In a water turbine, a swinging shield cuts off the jet in an emergency, and this part joins the shield to its 40 mm pivot shaft. Measured from its middle, two 12 mm cheeks of stainless steel 304 with 56.4 mm holes must stand with their inner faces at ±72 mm and become one with it, 10 mm cross pins go through the shaft at ±30 mm, and the flanges of the pivot bushes stand at ±85 mm. The jet pushes the shield away from the pivot with up to 17 kN, the trip gear turns the shaft with up to 120 N·m, everything is drenched, and 20 are needed a year.

The cheeks are 304, so the hub is too: it welds to them without trouble and bears the wet.

It is a turned sleeve, 169 mm long, which leaves 0.5 mm to each bush flange. That lets it swing freely and still keeps the shield centred on the jet. The middle is 60 mm in diameter; at ±72 mm it steps down to 56 mm. The cheeks slide on against these shoulders, which set their distance without a gauge while they are welded.

Welding draws the sleeve out of round, so the 40 mm bore is finished afterwards. Over its full length the jet's 17 kN gives 17,000 / (40 × 169) = 2.5 MPa on the shaft.

The two cross holes give four shear planes at 20 mm radius. At 120 N·m each carries 1,500 N, or 19 MPa in a 10 mm pin. The shock at the end of the stroke has still to be tested.

The part in OpenSCAD (millimetres):

```openscad
// Deflector hub. Bored to size after the cheeks are welded on.

$fn = 96;

MOUTH_D = 125;
PIVOT_D = 40;
CHEEK_GAP = MOUTH_D + 19;
VISOR_HUB_D = 60;
VISOR_HUB_L = 169;
VISOR_SEAT_D = 56;
VISOR_PINS = [-30, 30];
VISOR_PIN_D = 10;
EDGE = 0.5;

half = VISOR_HUB_L / 2;
eps = 0.01;

// Hub with a seat for a cheek at each end, chamfered at both ends.
module shaft() {
    rotate_extrude()
        polygon([
            [0, -half],
            [VISOR_SEAT_D / 2 - EDGE, -half],
            [VISOR_SEAT_D / 2, -half + EDGE],
            [VISOR_SEAT_D / 2, -CHEEK_GAP / 2],
            [VISOR_HUB_D / 2, -CHEEK_GAP / 2],
            [VISOR_HUB_D / 2, CHEEK_GAP / 2],
            [VISOR_SEAT_D / 2, CHEEK_GAP / 2],
            [VISOR_SEAT_D / 2, half - EDGE],
            [VISOR_SEAT_D / 2 - EDGE, half],
            [0, half]
        ]);
}

module hub() {
    difference() {
        shaft();
        cylinder(d = PIVOT_D, h = VISOR_HUB_L + 2 * eps, center = true);
        for (z = VISOR_PINS)
            translate([0, 0, z])
                rotate([90, 0, 90])
                    cylinder(d = VISOR_PIN_D, h = 2 * VISOR_HUB_D, center = true);
    }
}

hub();
```
